Design the fixed half of a drone arm's folding joint; 800 a year. The datum is the middle of the hinge plane, on the arm's axis, with x outward and z up.

Inboard, a 40 mm tube ends at x = -16 and is bonded in. An M3 screw secures it at x = -34 from the -y side. Outboard, the moving arm brings a tongue 25.2 mm thick with a 0.5 mm friction washer on top, reaching in to x = -10.3.

The arm turns on an upright shoulder screw, 6 x 40 mm with M5 thread, at y = 15. It enters from below with disc springs of 12.5 mm under its head and a 9 mm sleeve that must slide. A ball lock pin, 6 mm with 40 mm grip, enters from below at y = -15; its balls spread to 7 mm. After 130 degrees the arm must come to rest on this part's flank, 23 mm from the axis.

A 13 mm bundle of leads passes through and bends with the fold. Full thrust puts 70 N m of upward bending on the joint.

A fork takes the tongue between two ears, so both pins are held above and below it. The part is turned and milled from 6061: 46 mm square, with its corners turned to 60 mm.

The gap is 26.2 mm, for tongue, washer and play, which leaves ears 9.9 mm thick. The pins' seats in them are about 30 mm apart, so 70 N m becomes 2.3 kN, about 1.2 kN per pin. The shortest bearing is the hinge screw's shoulder, 2.4 mm deep in the upper ear: 1,170 N / (6 x 2.4) = 81 MPa, which 6061 carries easily.

The lower ear has a 9 mm bore for the sleeve and a 13 mm pocket for the springs. A 9 mm pocket on top gives the lock pin's balls room to spread.

The tube sits 30 mm deep in a 40.1 mm bore, which leaves room for adhesive. The leads pass an 18 mm hole whose mouth is rounded to 3 mm, so they bend without chafing. The ears' outer corners are rounded by 8 mm.

The model, in CadQuery:

```python
"""Root socket. Its origin is the middle of the hinge plane; x runs out along the arm."""

import cadquery as cq

LEAD_IN = 0.5
ROOT_SQUARE, ROOT_ROUND, SOCKET_BORE, PASSAGE = 46, 60, 40.1, 18
PIN_HOLE = 6.05
PIN_Y = 15
KNUCKLE_R = 8
FORK_GAP = 26.2
FORK_DEPTH = 10.5
MOUTH_R = 3
ROOT_L, ROOT_SEAT, ROOT_SCREW_X = 46, 16, -34
HINGE_SEAT = 15.5
HINGE_SLEEVE = 9
DISC_ROOM = (13, 4.5)
LOCK_ROOM = (9, 6.5)


def facing(origin, way):
    """A place whose z points along way: for a screw, toward its head."""
    return cq.Workplane(cq.Plane(origin=origin, normal=way))


UP = (0, 0, 1)
DOWN = (0, 0, -1)

ALONG_X = cq.Plane(origin=(0, 0, 0), xDir=(0, 1, 0), normal=(0, 0, -1))  # (radius, x) half sections
ROOT_SOCKET_OUT = [(ROOT_ROUND / 2, -ROOT_L), (ROOT_ROUND / 2, KNUCKLE_R)]
ROOT_SOCKET_IN = [(PASSAGE / 2, KNUCKLE_R), (PASSAGE / 2, -ROOT_SEAT + 1), (PASSAGE / 2 + 1, -ROOT_SEAT), (SOCKET_BORE / 2, -ROOT_SEAT), (SOCKET_BORE / 2, -ROOT_L + LEAD_IN), (SOCKET_BORE / 2 + LEAD_IN, -ROOT_L)]


def root_block():
    return (
        cq.Workplane("XY", origin=(-ROOT_L, 0, 0))
        .box(ROOT_L + KNUCKLE_R, ROOT_SQUARE, ROOT_SQUARE, centered=(False, True, True))
        .edges("|Z and >X")
        .fillet(KNUCKLE_R)
    )


h = ROOT_SQUARE / 2
fork = cq.Workplane("XY", origin=(-FORK_DEPTH, 0, 0)).box(30, ROOT_ROUND, FORK_GAP, centered=(False, True, True))
part = (
    cq.Workplane(ALONG_X)
    .polyline(ROOT_SOCKET_OUT + ROOT_SOCKET_IN)
    .close()
    .revolve(360, (0, 0, 0), (0, 1, 0))
    .intersect(root_block())
    .cut(fork)
)
part = (
    part.edges("%CIRCLE")
    .edges(cq.selectors.NearestToPointSelector((-FORK_DEPTH, 0, 0)))
    .fillet(MOUTH_R)  # the leads bend over it
)

hinge = facing((0, PIN_Y, -h), DOWN)
part = part.copyWorkplane(hinge).pushPoints([(0, 0)]).cboreHole(5, PIN_HOLE, h + HINGE_SEAT)  # the hinge pin's seat, then M5
part = part.copyWorkplane(hinge).pushPoints([(0, 0)]).cboreHole(HINGE_SLEEVE, DISC_ROOM[0], DISC_ROOM[1], h)
part = (
    part.copyWorkplane(facing((0, -PIN_Y, h), UP))
    .pushPoints([(0, 0)])
    .cboreHole(PIN_HOLE, LOCK_ROOM[0], LOCK_ROOM[1])
)
part = (
    part.copyWorkplane(facing((0, -PIN_Y, -h), DOWN))
    .pushPoints([(0, 0)])
    .cskHole(PIN_HOLE, PIN_HOLE + 2 * LEAD_IN, 90, 5)
)
part = (
    part.copyWorkplane(facing((ROOT_SCREW_X, -h, 0), (0, -1, 0)))
    .pushPoints([(0, 0)])
    .hole(3, 6)  # M3
)

result = part
```
